Each suspension arm of a tracked snow rover swings on the chassis between two aluminium ribs. Two of these pins, put in from opposite ends of the arm, form its pivot.

From the middle of the pivot:
- The ribs' inner faces are at 83.0 mm to each side. Each rib has a 10.2 mm hole, and one M10 bolt through both clamps the pivot with 15 kN.
- The arm has a bronze bush at each end, 16 mm in bore and 18 mm long, centred at 69.75 mm. The outer faces of the bushes' flanges are at 80.75 mm.
- The arm must swing 10 degrees each way without being clamped itself.
- Each bush carries up to 3 kN across the pivot.
- The arm, with its pins in place, slides in between the ribs.

Snow, meltwater and -40 °C; 48 pins a year.

The bolt must clamp the pins and not the arm. Each pin is therefore 82.95 mm long, and the two meet in the middle as a solid column. Together they are 0.1 mm shorter than the gap, so the arm slides in before the bolt draws the ribs up.

A 28 mm flange, 2 mm thick, spreads the clamp over the aluminium. It is too thin to press evenly out to its rim: at 45 degrees through its thickness, the push of the 16 mm body reaches a diameter of 20 mm, and 15 kN on about 210 mm² is 71 MPa. The ribs are welded 6061, which yields at about 110 MPa beside a weld, so they bear the clamp. The bending of 40 Nm, worked out below, adds 57 MPa at one edge of that seat, 128 MPa in all: there the aluminium yields a little and the pressure evens out. At 110 MPa the seat can hold about 53 Nm beside the clamp, so it carries the load. The flange leaves the bush a little end play. A single pin with two such flanges couldn't pass through the bushes, hence two halves.

The body is 16 mm with a 10.5 mm bore for the bolt. Taken as a cantilever from the rib, 3 kN at 13.25 mm gives 40 Nm and 121 MPa. The clamp's compression adds 131 MPa, which makes 252 MPa on one side, so the stainless 303 bar must be cold drawn. It resists rust in the bush and turns well. The pin is turned from bar with its flange, supported by the tailstock because it is slender.

The part in CadQuery (millimetres):

```python
"""Inner pin. Its flange's outer face, which lies against a rib, is on z = 0; +z runs toward the middle of the pivot."""

import cadquery as cq

PIN_D = 16
RIB_U = 82
EAR_CUT = 1
FORK_PLAY = 0.1
PIN_FLANGE_D, PIN_FLANGE_T = 28, 2  # it spreads the bolt's clamp over the aluminium
CLEAR = {3: 3.4, 4: 4.5, 5: 5.5, 6: 6.6, 8: 9, 10: 10.5, 12: 13}
LEAD_IN = 0.5

INNER_PIN_L = RIB_U + EAR_CUT - FORK_PLAY / 2
INNER_PIN = [(CLEAR[10] / 2 + LEAD_IN, 0), (PIN_FLANGE_D / 2 - 1, 0), (PIN_FLANGE_D / 2, 1), (PIN_FLANGE_D / 2, PIN_FLANGE_T), (PIN_D / 2, PIN_FLANGE_T), (PIN_D / 2, INNER_PIN_L - 0.3), (PIN_D / 2 - 0.3, INNER_PIN_L),
             (CLEAR[10] / 2 + 0.3, INNER_PIN_L), (CLEAR[10] / 2, INNER_PIN_L - 0.3), (CLEAR[10] / 2, LEAD_IN)]

# the points are (radius, height) for a revolve about z
result = cq.Workplane("XZ").polyline(INNER_PIN).close().revolve(360, (0, 0), (0, 1))
```
